Design the rotating core of a hand-turned prosthetic wrist. It carries the hand's frame and turns in a sleeve on the forearm. Distances run back from the frame's mounting face.

- Frame: four M3 screws on an 18 x 9 mm rectangle.
- Bronze friction washer: bears on the hub 3.8 mm back, outside 31 mm, under 410 N from a spring.
- Fixed sleeve: front face 4.2 mm back. A curved groove at 18 mm radius, 2.2 mm wide, limits the turn by means of a 2 mm pin.
- Bronze bush: 25 mm bore, closed slightly by pressing, from 8.1 to 16.8 mm back.
- Friction nut: M24 x 1, from 17.6 to 23 mm back, with 0.8 mm of adjustment forwards. It goes on last.
- Coaxial socket on the axis: body 11.95 mm, reaching 18 mm back; collar 14 mm by 1.5 mm at the frame's face.
- Loads: 245 N pull, 883 N push, 3 N·m friction.
- 150 a year, greased.

The hub is a flanged tube. I turn it from 7075, then drill the screw and pin holes. Its flange runs on a bronze washer and its journal in a bronze bush, so it is hard-anodised 25 µm thick.

The flange is 44 mm across and 3.8 mm thick. That backs the whole washer and leaves room for the stop pin, pressed in at 18 mm radius. A hard push brings this flange onto the sleeve after 0.4 mm.

The journal is 24.93 mm, to run free in the closed bush. The M24 thread behind it is smaller, so the bush slides over it at assembly. A 1.5 mm relief groove separates the two and lets the nut run up.

Inside, a 12 mm bore and a shallow counterbore seat the coaxial socket. Behind that the hub is hollowed to 19 mm to save weight. The wall left at the relief, 1.7 mm thick, has about 110 mm², so the spring's 410 N and a 245 N pull together give only 6 MPa.

CAD program (build123d, mm):

```python
"""Wrist hub. z points toward the hand's frame, whose mounting face lies at z = 4; a place d mm back from that face is at z = 4 - d."""

from build123d import *

PITCH = {1.4: 0.3, 2: 0.4, 2.5: 0.45, 3: 0.5, 4: 0.7, 8: 1.25}  # ISO metric coarse threads
WRIST_GAP = 0.2
HUB_D, HUB_FACE, SPIGOT_D, HUB_THREAD, HUB_BACK = 44, 4, 25, 24, -19
HUB_HOLLOW = (19, -7)  # diameter, floor
FRICTION_X = -12.8
STOP_R = 18
COAX_D = 12
HUB_SCREWS = [(y, z) for y in (-9, 9) for z in (-4.5, 4.5)]
PIN_D = 2
PLAY = 0.05
PRESS = 0.02


def hole(at, along, d, depth, thread=0, fit=False):
    """A hole as data: tapped over the length thread, reamed if it is a fit."""
    return dict(at=tuple(at), along=tuple(along), d=d, depth=depth, thread=thread, fit=fit)


def rod(at, along, d, length, mode=Mode.ADD):
    add(Solid.make_cylinder(d / 2, length, Plane(at, z_dir=along)), mode=mode)


def bore(at, along, d, depth):
    rod(at, along, d, depth, Mode.SUBTRACT)


def drill(holes):
    for h in holes:
        bore(h["at"], h["along"], h["d"] - (PITCH[h["d"]] if h["thread"] else 0), h["depth"])
        if h["thread"]:
            bore(h["at"], h["along"], h["d"], h["thread"])


def polygon(*corners):
    """A sketch through corners (x, y) or (x, y, radius)."""
    with BuildSketch() as sketch:
        with BuildLine():
            Polyline(*[c[:2] for c in corners], close=True)
        make_face()
        for x, y, r in (c for c in corners if len(c) > 2):
            fillet(sketch.vertices().sort_by_distance((x, y, 0))[0], r)
    return sketch.sketch


def turned(*steps):
    """Adds a body of revolution about z through (diameter, z)."""
    revolve(Plane.XZ * polygon(*[(d / 2, z) for d, z in steps]).face(), Axis.Z)


DOWN = (0, 0, -1)
HUB_HOLES = [*(hole((-z, y, HUB_FACE), DOWN, 3, 9, 6.5) for y, z in HUB_SCREWS), hole((-STOP_R, 0, HUB_FACE), DOWN, PIN_D - PRESS, HUB_FACE - WRIST_GAP, fit=True)]
HUB_RELIEF, HUB_SHOULDER, COAX_COLLAR = (HUB_THREAD - 1.6, 1.5), FRICTION_X + 0.5, (14, 1.5)

(relief, width), journal = HUB_RELIEF, SPIGOT_D - PLAY - PRESS  # pressing closes the bush's bore
with BuildPart() as hub:
    turned((COAX_D, HUB_HOLLOW[1]), HUB_HOLLOW, (HUB_HOLLOW[0], HUB_BACK),
           (HUB_THREAD - 1.2, HUB_BACK), (HUB_THREAD, HUB_BACK + 0.6), (HUB_THREAD, HUB_SHOULDER - width), (relief, HUB_SHOULDER - width),
           (relief, HUB_SHOULDER), (journal, HUB_SHOULDER), (journal, WRIST_GAP), (HUB_D, WRIST_GAP), (HUB_D, HUB_FACE - 0.5), (HUB_D - 1, HUB_FACE),
           (COAX_COLLAR[0] + 0.2, HUB_FACE), (COAX_COLLAR[0] + 0.2, HUB_FACE - COAX_COLLAR[1]), (COAX_D, HUB_FACE - COAX_COLLAR[1]))
    drill(HUB_HOLES)

result = hub.part
```
